Job: the lower left leg of a 700 g walking robot, from the knee's output to the ankle servo. Datum: the knee axis in the leg's middle plane; x back, z up, "out" meaning to the robot's left.

- Knee horn: 18 mm disc on the axis, face 13.5 mm out, three 2 mm screws on a 12 mm circle. Its centre screw must stay free.
- Thigh: a plate 19 mm wide, 3.5 to 5.5 mm out, ending 16.5 mm below the axis. It swings 45° each way. The knee servo lies inboard of it.
- Ankle servo: output to the rear, axis at z = -47. Case 32.4 × 16.8 mm, upright, lower end 9.5 mm below its axis. Lug face at x = 13, case top at x = 20, horn underside at x = 25.5. Four M2 lug holes, 38.8 × 8.6 mm apart, the lower pair at z = -59.7.

Loads: 0.26 N·m from a stalled knee; on one leg, 7 N down at the knee horn and 0.33 N·m about the fore-and-aft axis there. Two a year, for indoor use.

The two servo faces are square to each other, so one fold joins them. A back plate holds the ankle servo, and an arm runs forward to the knee horn. Both are cut from one piece of 2 mm aluminium 5052-H32; soft 5052 would yield at about 90 MPa.

The plate lies at x = 18 to 20, level with the servo's top, which sits in a window. That leaves 5 mm for spacers at the lugs. At 23 mm wide, the plate keeps 5.7 mm of metal beside the window. A stalled knee under load gives (260 + 7 × 19) N·mm / 3.8 mm³ = 103 MPa there; yield is 193 MPa.

The arm is 16 mm wide and ends in a 24 mm disc. The one-leg load twists it with about 17 MPa of shear.

With the knee at 45°, the thigh's lower edge crosses the plate 4.6 mm above the axis. So the plate's top is cut down to 3 mm, and only a 5 mm shoulder on the outer side rises to the arm's full 8 mm.

The model, in CadQuery:

```python
"""Left shank."""

import math
import cadquery as cq

LEFT = -1
LEG_T = 2
M2_CLEAR = 2.2
ANKLE_Z = 26
KNEE_Z = 73
SHANK_L = KNEE_Z - ANKLE_Z
FOOT_W = 40
FOOT_GAP = 35
LEG_Y = (FOOT_W + FOOT_GAP) / 2
MINI = dict(length=32.4, width=16.8, axis=9.5, pitch=38.8, rows=(-4.3, 4.3))  # hobby servo Hobbico CS-35 mini
MICRO = dict(circle=12)  # hobby servo Hitec HS-81 micro
HORN_Z = 15
LUG_SPACER = 5
SHANK_X, SHANK_W, SHANK_FOOT = 18, 23, 16.5
ARM_W, DISC_D = 16, 24
SPARE_CIRCLE = 16
SHOULDER_W, SHOULDER_DROP = 5, 5  # inboard of its shoulder the back plate is lower, for the thigh of a bent knee
WINDOW_PLAY = 0.5
PELVIS_W = 66
HIP_LUG_Y = PELVIS_W / 2 - LEG_T - LUG_SPACER
THIGH_Y = HIP_LUG_Y + HORN_Z
ARM_Y = THIGH_Y - LUG_SPACER + HORN_Z - LEG_Y
DOWN = (0, 0, -1)


def case_middle(size):
    return size["axis"] - size["length"] / 2


def lug_holes(size):
    return [(case_middle(size) + end * size["pitch"] / 2, y) for end in (-1, 1) for y in size["rows"]]


def horn_holes(size):
    r = size["circle"] / 2
    return [(r * math.cos(math.radians(a)), r * math.sin(math.radians(a))) for a in (60, 180, 300)]


def servo_window(size):
    """The window for a servo's top, and its lug holes."""
    return (
        cq.Sketch()
        .push([(case_middle(size), 0)])
        .rect(size["length"] + WINDOW_PLAY, size["width"] + WINDOW_PLAY)
        .reset()
        .vertices()
        .fillet(1)
        .reset()
        .push(lug_holes(size))
        .circle(M2_CLEAR / 2)
    )


def horn_pattern(size):
    """Three holes for a horn's screws, round one that leaves its centre screw free."""
    return cq.Sketch().circle(size["circle"] / 4).push(horn_holes(size)).circle(M2_CLEAR / 2)


side = LEFT

top = ARM_W / 2 - SHOULDER_DROP
back_h = top + SHANK_L + SHANK_FOOT
shoulder = (
    cq.Workplane("YZ", origin=(SHANK_X, 0, 0))
    .center(side * (SHANK_W - SHOULDER_W) / 2, 0)
    .rect(SHOULDER_W, ARM_W)
    .extrude(LEG_T)
)
back = (
    cq.Workplane("YZ", origin=(SHANK_X, 0, 0))
    .center(0, top - back_h / 2)
    .rect(SHANK_W, back_h)
    .extrude(LEG_T)
    .edges("|X")
    .fillet(3)
    .union(shoulder)
    .edges(cq.selectors.NearestToPointSelector((SHANK_X + LEG_T / 2, side * (SHANK_W / 2 - SHOULDER_W), top)))
    .fillet(1)
)

# the arm, bent forward from the shoulder
inner = (SHANK_X, side * ARM_Y)
outer = (SHANK_X + LEG_T, side * (ARM_Y + LEG_T))
start = side * (SHANK_W / 2 - 1)
arm = (
    cq.Workplane("XY", origin=(0, 0, -ARM_W / 2))
    .polyline([(inner[0], start), inner, (0, inner[1]), (0, outer[1]), outer, (outer[0], start)])
    .close()
    .extrude(ARM_W)
    .edges(cq.selectors.NearestToPointSelector((*inner, 0)))
    .fillet(LEG_T)
    .edges(cq.selectors.NearestToPointSelector((*outer, 0)))
    .fillet(2 * LEG_T)
)

horn_face = cq.Plane(origin=(0, side * ARM_Y, 0), xDir=(-1, 0, 0), normal=(0, side, 0))
disc = cq.Workplane(horn_face).circle(DISC_D / 2).extrude(LEG_T)
horn_cut = cq.Workplane(horn_face).placeSketch(horn_pattern(MICRO)).extrude(LEG_T)
spare_cut = cq.Workplane(horn_face).polarArray(SPARE_CIRCLE / 2, 0, 360, 3).circle(M2_CLEAR / 2).extrude(LEG_T)

servo_face = cq.Plane(origin=(SHANK_X, 0, -SHANK_L), xDir=DOWN, normal=(1, 0, 0))
servo_cut = cq.Workplane(servo_face).placeSketch(servo_window(MINI)).extrude(LEG_T)

result = back.union(arm).union(disc).cut(horn_cut).cut(spare_cut).cut(servo_cut)
```
